Motor pinion for a toy drone's rotor drive; 240,000 a year at toy cost. Distances run from the motor's front face along its shaft, in mm.

- Motor shaft: 1.0 across, 4.2 long, with a straight knurl 1.08 across from 0.8 to 3.8.
- Mating gear: acetal, 57 teeth, module 0.3, 20° pressure angle, profile shift -0.3. Its face lies from 1.2 to 3.6, and it can drop a further 0.3 when the rotor rests.
- Centre distance: 9.93, within 0.1 either way.
- Speed: 42,400 rpm must become about 6,700 at the gear.
- Torque: 2.25 mN m at most.
- Room round it: a 4.4 hole near the motor.
- It runs dry, and must neither slip nor split.

42,400 to 6,700 rpm on 57 teeth calls for 9 teeth. So few would be deeply undercut, so the profile is shifted outward by 0.3 of a module, which matches the gear's -0.3 and thickens the roots. The tooth load is small: 2.25 / 1.35 = 1.7 N.

Nylon is chosen because it runs dry on acetal better than acetal on itself. The teeth are thinned by 0.02 mm for play.

The pinion is 3.2 mm wide. Set from 0.7 to 3.9 mm, it covers the whole knurl and the gear's full face, also when the gear has dropped by 0.3 mm. The 1.0 mm bore fits the plain shaft, and the knurl bites 0.04 mm into it all round. That leaves about 0.5 mm of nylon under the tooth roots. A 0.15 mm lead-in starts it straight on the press.

The model, in OpenSCAD:

```openscad
// Pinion. Its origin is on the end away from the motor, 3.9 from the motor's front face; +z points to the motor, and the lead-in is at that end.

$fn = 96;

MODULE = 0.3;
PINION_TEETH = 9;
SHIFT = 0.3;
PINION_THINNING = 0.02;
PINION_W = 3.2;
PINION_BORE = 1.0;
PINION_LEAD = 0.15;

eps = 0.01;

function polar(radius, degrees) = radius * [cos(degrees), sin(degrees)];

// The points of an arc from a through b to c, less than half a turn.
function arc(a, b, c, steps = 12) =
    let (
        u = b - a,
        v = c - a,
        uu = u * u,
        vv = v * v,
        centre = a + [v.y * uu - u.y * vv, u.x * vv - v.x * uu] / (2 * cross(u, v)),
        p = a - centre,
        q = c - centre,
        sweep = atan2(cross(p, q), p * q)
    )
    [for (i = [0 : steps])
        let (t = sweep * i / steps)
        centre + [p.x * cos(t) - p.y * sin(t), p.x * sin(t) + p.y * cos(t)]];

// The involute's polar angle at radius r, in degrees.
function involute(r, base) =
    r > base ? sqrt(pow(r / base, 2) - 1) * 180 / PI - acos(base / r) : 0;

// A hole through a height h, with a lead-in at the top.
module bore(d, h, lead = 0.3) {
    translate([0, 0, -eps])
        cylinder(d = d, h = h + 2 * eps);
    translate([0, 0, h - lead])
        cylinder(r1 = d / 2, r2 = d / 2 + lead + eps, h = lead + eps);
}

// An involute wheel's outline, with a tooth on +x.
module teeth(count, shift, thinning) {
    pitch = MODULE * count / 2;
    base = pitch * cos(20);
    tip = pitch + MODULE * (1 + shift);
    root = pitch - MODULE * (1.25 - shift);
    thick = MODULE * (PI / 2 + 2 * shift * tan(20)) - thinning;
    start = max(base, root);
    middle = (start + tip) / 2;

    function half(r) =
        thick / 2 / pitch * 180 / PI + involute(pitch, base) - involute(r, base);
    function at(k, r, way) = polar(r, 360 * k / count + way * half(r));

    polygon([
        for (k = [0 : count - 1])
            each concat(
                root < base ? [at(k, root, -1)] : [],
                arc(at(k, start, -1), at(k, middle, -1), at(k, tip, -1)),
                arc(at(k, tip, 1), at(k, middle, 1), at(k, start, 1)),
                root < base ? [at(k, root, 1)] : []
            )
    ]);
}

module pinion() {
    difference() {
        linear_extrude(PINION_W)
            teeth(PINION_TEETH, SHIFT, PINION_THINNING);
        bore(PINION_BORE, PINION_W, lead = PINION_LEAD);
    }
}

pinion();
```
